One side of a camera cradle is driven by a motor in a sealed pod, and this shaft links the two. Zero is the bearing's face on the cradle side; positive runs into the pod. The bearing is 25 × 47 × 12 mm, from 0 to 12. The cradle's boss has a 25 mm bore with a keyway for a 4 mm key; it touches the bearing's inner ring at 0 and ends at −19 mm. An encoder ring, 34 mm bore and 4 wide, sits at 19 to 23, and the rotor, 40 mm bore and 22 long, at 32.4 to 54.4; both are bonded. Peak torque is 6.5 N m, and half of a 6.1 kg cradle hangs on it. The cradle end is out in the rain, and no water may get through. Keep it light. 12 a year.

Rotor, encoder ring and bearing go on in that order from the cradle end, so the diameters fall that way: a 44 mm collar, then seats of 39.88 and 33.88 mm with 0.06 mm all round for adhesive, then the 25 mm journal. One chucking turns them all.

A 31 mm shoulder meets the bearing at 12 mm. An M25 × 1.5 thread at the far end takes a locknut, which clamps boss and inner ring against it.

The key is 12 mm long and sunk 2.5 mm. At 6.5 N m it carries 520 N, about 26 MPa in the shaft over its straight 8 mm.

To save weight I hollow the shaft from the motor's side, 32 mm wide under the rotor and then 15 mm. The drill stops short and leaves at least 3.5 mm of metal at its tip, so the wet end is shut without a plug. It is 7075, anodised, for thread and keyseat.

CAD program (OpenSCAD, mm):

```openscad
// Tilt shaft. z = 0 is the pod's inner face, 3 mm from the bearing's face toward the cradle, so each z here is the brief's plus 3.

$fn = 96;
eps = 0.01;

// bearings, locknuts and encoder rings
RACE_W = 12;
NUT_T = 8;
TRACK_T = 4;
STATOR_L = 28;
ROTOR_L = 22;
BOND = 0.12;
LEAD_D = 15;
POD_Y = 90;
POD_T = 60;
TILT_ROTOR = 40;
STATOR_PROUD = 0.4;
TILT_STATOR_Z = POD_T + STATOR_PROUD - STATOR_L;
TILT_BORE = 25;
TILT_INNER = 32;
TILT_HOLLOW = LEAD_D;
POD_LIP = 3;
RETAINER_T = 4;
// the tilt shaft is hollowed from the motor's side, and shut toward the weather
TILT_RECESS = 32;
TILT_WEB = 8;
SIDE_Y = 74;

POD_FLOOR = POD_LIP + RACE_W;
TILT_TRACK = 34;
SIDE_Z = SIDE_Y - POD_Y;      // the inner face of a cradle side
TILT_END = SIDE_Z - NUT_T - 1;
TILT_TRACK_Z = POD_FLOOR + RETAINER_T + 3;
TILT_ROTOR_Z = TILT_STATOR_Z + (STATOR_L - ROTOR_L) / 2;
// DIN 6885 A
KEY_W = 4;
KEY_L = 12;
KEY_DEPTH = 2.5;
KEY_Z = SIDE_Z + 1 + KEY_L / 2;
TILT_TOP = TILT_ROTOR_Z + ROTOR_L + 3;

track = TILT_TRACK - BOND;
seat = TILT_ROTOR - BOND;
collar = TILT_ROTOR_Z + ROTOR_L;

function at(p) = [p[0] / 2, p[1]];
function toward(a, b, c) = a + (b - a) / norm(b - a) * c;

// Half the section of a round piece, from [diameter, z]; a third number chamfers that corner.
module profile(points) {
    n = len(points);
    polygon([
        for (k = [0 : n - 1])
            let (p = points[k], a = at(p))
            each len(p) == 3
                ? [for (j = [k + n - 1, k + 1]) toward(a, at(points[j % n]), p[2])]
                : [a]
    ]);
}

module body() {
    rotate_extrude()
        profile([
            [0, TILT_END],
            [TILT_BORE, TILT_END, 1],
            [TILT_BORE, POD_FLOOR],
            [TILT_INNER - 1, POD_FLOOR],
            [TILT_INNER - 1, TILT_TRACK_Z - 1],
            [track, TILT_TRACK_Z - 1, 0.4],
            [track, TILT_TRACK_Z + TRACK_T],
            [seat, TILT_TRACK_Z + TRACK_T, 0.5],
            [seat, collar],
            [TILT_ROTOR + 4, collar],
            [TILT_ROTOR + 4, TILT_TOP, 0.5],
            [TILT_RECESS, TILT_TOP],
            [TILT_RECESS, TILT_STATOR_Z],
            [0, TILT_STATOR_Z]
        ]);
}

// Blind hole with a drill point, open at the top.
module hollow() {
    floor_z = TILT_END + TILT_WEB;
    rotate_extrude()
        profile([
            [0, floor_z - 0.3 * TILT_HOLLOW],
            [TILT_HOLLOW, floor_z],
            [TILT_HOLLOW, TILT_TOP + eps],
            [0, TILT_TOP + eps]
        ]);
}

module keyway() {
    translate([0, TILT_BORE / 2 - KEY_DEPTH, KEY_Z])
        rotate([-90, 0, 0])
            hull()
                for (s = [-1, 1])
                    translate([0, s * (KEY_L - KEY_W) / 2, 0])
                        cylinder(d = KEY_W, h = KEY_W);
}

module tilt_shaft() {
    difference() {
        body();
        hollow();
        keyway();
    }
}

tilt_shaft();
```
